A floor robot scans the room with a light beam from a spinning head on its top. This part roofs the head. Heights are from the top of the fixed collar round the head.

- Four posts carry it, 15.5 mm high, at 34° and 146° either side of straight ahead. Their tops measure 3.2 × 6.7 mm, long side radial, centred 47 mm from the axis.
- The head has a radius of 36 mm and reaches 13 mm up. Nothing may touch it.
- The beam needs a clear band from 1.5 to 10.5 mm, all round.
- The part stays within the collar's 109 mm circle and below 20 mm.
- When the robot drives under low furniture, the edge pushes it sideways with up to 34 N.
- It is the highest visible face of the product. 100,000 a year.

The cap has to keep the beam's band open and pass a sideways push into four thin posts.

I mould it in PC-ABS, which takes knocks and gives a good visible face. It is a 2 mm plate, 105 mm across, with a rim that comes down to 12 mm. That leaves 1.5 mm above the beam. The plate's underside lies at 15.5 mm, 2.5 mm over the spinning head.

Under the plate stand four sockets, 2 mm deep, with about 0.2 mm of play round each post for welding. Shared evenly, 34 N is 8.5 N a post. Pushed along its long side, a post bears on the socket's end over 3.2 × 2 mm, where that is 1.3 MPa. PC-ABS yields at about 50 MPa.

Flat on flat, the posts' ends and the sockets' floors would give the weld nothing to melt. So each floor has a pointed ridge along its middle, 6 mm long, 0.8 mm wide and 0.4 mm high. Ultrasound melts it, about 1 mm³, into a film some 0.05 mm thick over the post's end, and the cap sinks to its height.

Sockets and rim all open downward, so the tool needs no slides. The gate sits at the rim's lower edge, at the back. The top's edge is rounded, with a shallow ring groove inside it.

The part in build123d (millimetres):

```python
"""Turret cap. The collar's top lies at z = 80, and straight ahead is -y."""

import math
from build123d import *

DRAFT = 1
THIN_WALL = 2
HEIGHT = 97.5
CAP_R = 52.5
CAP_FOOT = 92
POST_R, POST_BEARINGS, POST_W, POST_DEPTH = 49, (34, 146, -146, -34), 3.5, 7
RIDGE_L, RIDGE_W, RIDGE_H = 6, 0.8, 0.4  # melts in the weld


def rect(x0, x1, y0, y1, r=0):
    with BuildSketch() as sketch:
        with Locations(((x0 + x1) / 2, (y0 + y1) / 2)):
            RectangleRounded(abs(x1 - x0), abs(y1 - y0), r) if r else Rectangle(abs(x1 - x0), abs(y1 - y0))
    return sketch.sketch


def oblong(w, h, *places, r=0):
    return Sketch() + [rect(x - w / 2, x + w / 2, y - h / 2, y + h / 2, r) for x, y in places or [(0, 0)]]


def disc(d, *places):
    with BuildSketch() as sketch:
        with Locations(*(places or [(0, 0)])):
            Circle(d / 2)
    return sketch.sketch


def outline(*corners):
    """A polygon; a corner (x, y, r) is rounded."""
    area = sum(a[0] * b[1] - a[1] * b[0] for a, b in zip(corners, corners[1:] + corners[:1]))
    with BuildSketch() as sketch:
        Polygon(*[c[:2] for c in corners[::1 if area > 0 else -1]], align=None)
        for x, y, r in (c for c in corners if len(c) > 2):
            fillet(sketch.vertices().sort_by_distance((x, y, 0))[0], r)
    return sketch.sketch


ALONG_Y = Plane(origin=(0, 0, 0), x_dir=(1, 0, 0), z_dir=(0, -1, 0))  # sketched in x and z


def prism(sketch, start, end, taper=0, on=Plane.XY):
    """The sketch drawn from start to end along z, x or y, narrowing by its draft on the way."""
    start, end = (-start, -end) if on is ALONG_Y else (start, end)
    base, solids = on.offset(start), []
    way = base.z_dir * math.copysign(1, end - start)
    for face in sketch.faces():
        with BuildPart() as feature:
            extrude(base * face, abs(end - start), dir=way)
            if taper:
                draft([f for f in feature.faces() if abs(f.normal_at().dot(way)) < 0.01], Plane(base.origin, z_dir=way), taper)
        solids += feature.solids()
    return Part(solids)


def lathed(profile, start=0, end=360, at=(0, 0)):
    """A profile of (r, z) corners swept about z between two bearings."""
    with BuildPart() as feature:
        revolve(Rot(0, 0, start - 90) * Plane.XZ.location * outline(*profile), Axis.Z, end - start)
    return Pos(*at) * feature.part


def pad(sketch, start, end, taper=DRAFT, on=Plane.XY):
    add(prism(sketch, start, end, taper, on))


def pocket(sketch, start, end, taper=DRAFT, on=Plane.XY):
    add(prism(sketch, start, end, taper, on), mode=Mode.SUBTRACT)


def pierce(sketch, start, end, on=Plane.XY):
    pocket(sketch, start, end, 0, on)


def post_sections(margin=0):
    return Sketch() + [Rot(0, 0, b) * oblong(POST_W + 2 * margin, POST_DEPTH + 2 * margin, (0, POST_DEPTH / 2 - POST_R - 1.5), r=0.8) for b in POST_BEARINGS]


under = HEIGHT - THIN_WALL
with BuildPart() as cap:
    groove = [(49.4, HEIGHT - 0.2), (49, HEIGHT - 0.6), (48.4, HEIGHT)]
    add(lathed([(0, under), (49.4, under), (50.6, 94.2), (50.7, CAP_FOOT), (CAP_R, CAP_FOOT), (CAP_R - 0.1, HEIGHT - 1.2, 2.5), *groove, (0, HEIGHT)]))
    pad(post_sections(1.1) & disc(2 * 51), under, under - 2)  # sockets for the posts
    pierce(post_sections(0.05), CAP_FOOT, under)
    # a pointed ridge on each socket's floor, drawn as moulded, before the weld melts it
    middle = POST_DEPTH / 2 - POST_R - 1.5
    ridge = prism(outline((-RIDGE_W / 2, under), (RIDGE_W / 2, under), (0, under - RIDGE_H)), middle + RIDGE_L / 2, middle - RIDGE_L / 2, on=ALONG_Y)
    add([Rot(0, 0, b) * ridge for b in POST_BEARINGS])

result = cap.part
```
